An air knife dries wet film with a thin sheet of nitrogen. Its body is finished; I need the other half, which closes the gas chamber and forms the second lip.

Heights count from the lip's edge, lengths from the middle. The body's flat face is 328 mm long and 30 mm high. A 0.1 mm shim lies between the halves and leaves a slit 304 mm long, open from the lip up to 20 mm. The body's chamber lies from 10 to 20 mm. Two 4 mm dowels stand out of the body at ±120 mm, 25 mm up, and both lips must end level. The body has ten M4 threads, 9 mm deep: eight at 40 mm pitch about the middle, 25 mm up, and two at ±158 mm, 12 mm up.

Gas enters through this part, at the middle and 15 mm up, by a G1/8 elbow with 6 mm of thread. At 7 bar, falling to nothing along the lip, it pushes the halves apart with 0.7 x 304 x (10 + 10 / 2) = 3,200 N. Solvent vapour is always present. Please plan for 60 a year.

Two things matter here: a lip level with the body's, and a joint that stays shut against 3,200 N. The cap is milled from 6061-T6 bar, 328 x 30 x 8 mm, and left bare. Anodising would narrow the reamed dowel hole and insulate the cap from the body, and a charge on it could then spark in the solvent vapour. The 8 mm thickness takes the elbow's 6 mm thread.

Ten M4 screws hold the joint. Even if the upper eight work alone, tipping about the top edge gives each 3,200 x 18 / (5 x 8) = 1,440 N. Eight sit in a row at 40 mm pitch, 25 mm above the lip. The other two are at the ends, 12 mm up, where the shim is solid. Their heads are sunk 4 mm, flush with the back.

The lip, the dowel hole and the dowel slot are cut in one set-up, so the dowels bring the lips level. The left dowel has a reamed 4 mm hole. The right one has a slot 4.05 mm high and 6 mm long, so an error in the dowels' distance doesn't bind. A 45° bevel leaves a flat 1 mm wide at the lip.

The part in FreeCAD (millimetres):

```python
"""Air knife cap. The origin is at mid-length on the face towards the shim, 18 mm above the lip's edge."""

import FreeCAD as App
import Part
from FreeCAD import Vector

RIGHT = Vector(1, 0, 0)
BACK = Vector(0, 1, 0)
FRONT = Vector(0, -1, 0)
GAS_PORT_D = 9.73
PIVOT_D = 4
PIVOT_PLAY = 0.05
KNIFE_L, KNIFE_SLIT, KNIFE_SHIM, KNIFE_CAP_T = 328, 304, 0.1, 8
KNIFE_TOP, KNIFE_LIP, KNIFE_FEED = 12, -18, (0, -3)
KNIFE_LAND = 1
KNIFE_BOLT_Z = 7
KNIFE_DOWEL_DX = 120
KNIFE_DOWEL_SLOT = 6  # the cap hangs on a hole and a slot, so the dowels' distance doesn't bind
KNIFE_SINK = 4
REAM_STOCK = 0.2
REAM_RUN_OUT = 0.6
PIN_LEAD_IN = 0.3
CLEARANCE = {4: 4.5}
COUNTERBORE = {4: 8}
KNIFE_BOLT_M = 4


def pair(middle, offset):
    return [middle - offset, middle + offset]


def row(middle, pitch, count):
    return [middle + pitch * (k - (count - 1) / 2) for k in range(count)]


KNIFE_BOLTS = [Vector(x, KNIFE_CAP_T - KNIFE_SINK, KNIFE_BOLT_Z) for x in row(0, 40, 8)]
KNIFE_BOLTS += [Vector(x, KNIFE_CAP_T - KNIFE_SINK, -6) for x in pair(0, (KNIFE_L + KNIFE_SLIT) / 4)]
KNIFE_DOWELS = [Vector(x, 0, KNIFE_BOLT_Z) for x in pair(0, KNIFE_DOWEL_DX)]  # keep the two lips level


def drill(shape, points, way, d, depth):
    for p in points:
        shape = shape.cut(Part.makeCylinder(d / 2, depth, p, way))
    return shape


def lead_in(shape, points, way, d, size):
    for p in points:
        shape = shape.cut(Part.makeCone(d / 2 + size, d / 2, size, p, way))
    return shape


def ream(shape, points, way, d, depth):
    """Holes of H7 with a lead-in; the drill goes a little deeper than the reamer."""
    shape = drill(shape, points, way, d, depth)
    shape = drill(shape, points, way, d - REAM_STOCK, depth + REAM_RUN_OUT)
    return lead_in(shape, points, way, d, PIN_LEAD_IN)


def clear_for(shape, seats, way, m, grip, counterbore):
    shape = drill(shape, seats, way, CLEARANCE[m], grip)
    return drill(shape, [p - way * counterbore for p in seats], way, COUNTERBORE[m], counterbore)


def slot(middle, length, r, depth):
    """A slot along x with round ends, cut towards the back."""
    x0, x1 = pair(middle.x, length / 2)
    y, z = middle.y, middle.z
    a, b = Vector(x0 + r, y, z - r), Vector(x1 - r, y, z - r)
    c, d = Vector(x1 - r, y, z + r), Vector(x0 + r, y, z + r)
    wire = Part.Wire([
        Part.LineSegment(a, b).toShape(),
        Part.Arc(b, Vector(x1, y, z), c).toShape(),
        Part.LineSegment(c, d).toShape(),
        Part.Arc(d, Vector(x0, y, z), a).toShape(),
    ])
    return Part.Face(wire).extrude(BACK * depth)


hole, slotted = KNIFE_DOWELS
r = (PIVOT_D + PIVOT_PLAY) / 2

corners = [(0, KNIFE_LIP), (KNIFE_LAND, KNIFE_LIP), (KNIFE_CAP_T, KNIFE_LIP + KNIFE_CAP_T - KNIFE_LAND), (KNIFE_CAP_T, KNIFE_TOP), (0, KNIFE_TOP)]
profile = Part.makePolygon([Vector(-KNIFE_L / 2, y, z) for y, z in corners + corners[:1]])
cap = Part.Face(profile).extrude(RIGHT * KNIFE_L)
cap = drill(cap, [Vector(KNIFE_FEED[0], 0, KNIFE_FEED[1])], BACK, GAS_PORT_D, KNIFE_CAP_T)  # G1/8 port
cap = clear_for(cap, KNIFE_BOLTS, FRONT, KNIFE_BOLT_M, KNIFE_CAP_T - KNIFE_SINK + KNIFE_SHIM, KNIFE_SINK)
cap = ream(cap, [hole + BACK * KNIFE_CAP_T], FRONT, PIVOT_D, KNIFE_CAP_T)
cap = cap.cut(slot(slotted, KNIFE_DOWEL_SLOT, r, KNIFE_CAP_T))

result = cap
Part.show(result)
```
